Two magnetic switches have to sense the ends of a 180° turn from a magnet, 4 mm across and 5 mm long, that this part carries on the end of a motor shaft. Taking the shaft axis and a plane 0.4 mm behind the floor of the motor housing's rear recess as datum, the shaft is 5 mm across with a flat at 2 mm and ends 7 mm behind the plane; the switches stand 10 mm either side of the axis, 4.7 mm ahead of it. A cap encloses the part: inside radius 14.3 mm at 2.3 mm behind the plane, narrowing to 13.1 mm at its floor 8.9 mm behind. The part weighs on nothing but must not slip in angle through sudden stops, and 2,000 are made a year.

Nothing here carries real load, so a light moulding will do. Acetal does not disturb the magnet's field and springs well enough to clip it in.

The magnet lies crosswise 9.7 mm from the axis, almost in line with the switches, in a pocket open toward them. The pocket's outer wall is a tongue 1 mm thick, freed by slits. Its barb gives way by about 0.35 mm as the magnet goes in; over 3.95 mm of length the strain is 1.5 × 1 × 0.35 / 3.95² = 3.4%, acceptable for a clip used once. A window under the barb lets the mould form it without a slide.

A D-shaped bore sets the angle. A set screw bears on the shaft's flat through a moulded-in M4 insert, since a thread in acetal would creep loose. The outer corners reach 13.3 mm at the front, clear of the cap.

CAD program (CadQuery, mm):

```python
"""Magnet lever. The face toward the housing is z = 0."""

import math
import cadquery as cq

LEAD_IN = 0.3
DRAFT = 0.7
SHAFT_FLAT_Y = 2
FLAG_HUB_D = 8.6
FLAG_L = 8.2
FLAG_BORE = 5.15
FLAG_BORE_DEEP = 7
FLAG_VENT = 2.5
FLAG_BOSS_W = 8
FLAG_BOSS_Y = 8.3
FLAG_SCREW_Z = -4.4
INSERT_D = 5
INSERT_L = 4
FLAG_SCREW_HOLE = 4.2
FLAG_FLAT_Y = SHAFT_FLAT_Y + 0.1  # the insert is moulded in against the bore's flat, with the boss's wall behind it
FLAG_ARM_W, FLAG_ARM_L, MAGNET_D, MAGNET_L, MAGNET_Y, MAGNET_Z, MAGNET_WALL, MAGNET_PLAY = 2, 7, 4, 5, -9.7, -3.2, 1, 0.1
CLIP_SLIT, CLIP_ROOT_Z, CLIP_BARB, CLIP_BARB_W, CLIP_BARB_Z = 1, -6, 0.45, 2.4, -2.05  # the pocket's outer wall is a sprung tongue, whose barb holds the magnet down


def flag_rooms():
    """The magnet lever's bore, the magnet's pocket, the slit that frees its tongue, and the window under the barb."""
    length, width = MAGNET_L + 2 * MAGNET_PLAY, MAGNET_D + 2 * MAGNET_PLAY
    tongue = MAGNET_Y - width / 2
    flat = math.sqrt((FLAG_BORE / 2) ** 2 - FLAG_FLAT_Y**2)
    rooms = (
        cq.Workplane("XY")
        .moveTo(-flat, FLAG_FLAT_Y)
        .threePointArc((0, -FLAG_BORE / 2), (flat, FLAG_FLAT_Y))
        .close()
        .extrude(-FLAG_BORE_DEEP)
        .union(cq.Workplane("XY").circle(FLAG_VENT / 2).extrude(-FLAG_L))
        .union(pad(-length / 2, length / 2, MAGNET_Y, width, 0, MAGNET_Z - MAGNET_D / 2))
        .union(pad(-length / 2 - 2 * MAGNET_WALL, length / 2 + 2 * MAGNET_WALL, tongue + CLIP_SLIT / 2, CLIP_SLIT, 0, CLIP_ROOT_Z))
    )
    half = CLIP_BARB_W / 2 + MAGNET_PLAY
    return rooms, pad(-half, half, tongue + CLIP_SLIT / 2, CLIP_SLIT + 2 * MAGNET_PLAY, -FLAG_ARM_L, CLIP_BARB_Z)


def pad(x0, x1, y, width, z0, z1, draft=DRAFT):
    """A block from x0 to x1 and from z0 to z1, that narrows toward z1 by its draft."""
    lean = 2 * abs(z1 - z0) * math.tan(math.radians(draft))
    return (
        cq.Workplane("XY", origin=((x0 + x1) / 2, y, z0))
        .rect(x1 - x0, width)
        .workplane(offset=z1 - z0)
        .rect(x1 - x0 - lean, width - lean)
        .loft(ruled=True)
    )


(rooms, window), wall = flag_rooms(), MAGNET_PLAY + MAGNET_WALL
tongue = MAGNET_Y - MAGNET_D / 2 - MAGNET_PLAY
barb = [(tongue - MAGNET_PLAY, CLIP_BARB_Z), (tongue + CLIP_BARB, CLIP_BARB_Z), (tongue + CLIP_BARB, CLIP_BARB_Z + LEAD_IN), (tongue - MAGNET_PLAY, -LEAD_IN)]

head_l, head_w = MAGNET_L + 2 * wall, MAGNET_D + 2 * wall
lever = (
    cq.Workplane("XY")
    .circle(FLAG_HUB_D / 2)
    .extrude(-FLAG_L, taper=DRAFT)
    .union(pad(-FLAG_BOSS_W / 2, FLAG_BOSS_W / 2, FLAG_BOSS_Y / 2, FLAG_BOSS_Y, 0, -FLAG_L))
    .union(pad(-FLAG_ARM_W / 2, FLAG_ARM_W / 2, MAGNET_Y / 2, -MAGNET_Y, 0, -FLAG_ARM_L))
    .union(pad(-head_l / 2, head_l / 2, MAGNET_Y, head_w, 0, -FLAG_ARM_L))
)
lever = (
    lever.edges()
    .filter(lambda e: e.BoundingBox().zlen > FLAG_ARM_L / 2 and e.Center().y < 0)
    .filter(lambda e: FLAG_ARM_W / 4 < abs(e.Center().x) < FLAG_ARM_W)
    .fillet(FLAG_ARM_W / 4)  # both roots of the arm
)
lever = lever.cut(rooms).cut(window)
lever = lever.union(cq.Workplane("YZ").polyline(barb).close().extrude(CLIP_BARB_W / 2, both=True))

screw = cq.Workplane("XZ", origin=(0, FLAG_FLAT_Y, FLAG_SCREW_Z))
lever = lever.cut(screw.circle(INSERT_D / 2).extrude(-INSERT_L))
lever = lever.cut(screw.circle(FLAG_SCREW_HOLE / 2).extrude(-FLAG_BOSS_Y))

result = lever
```
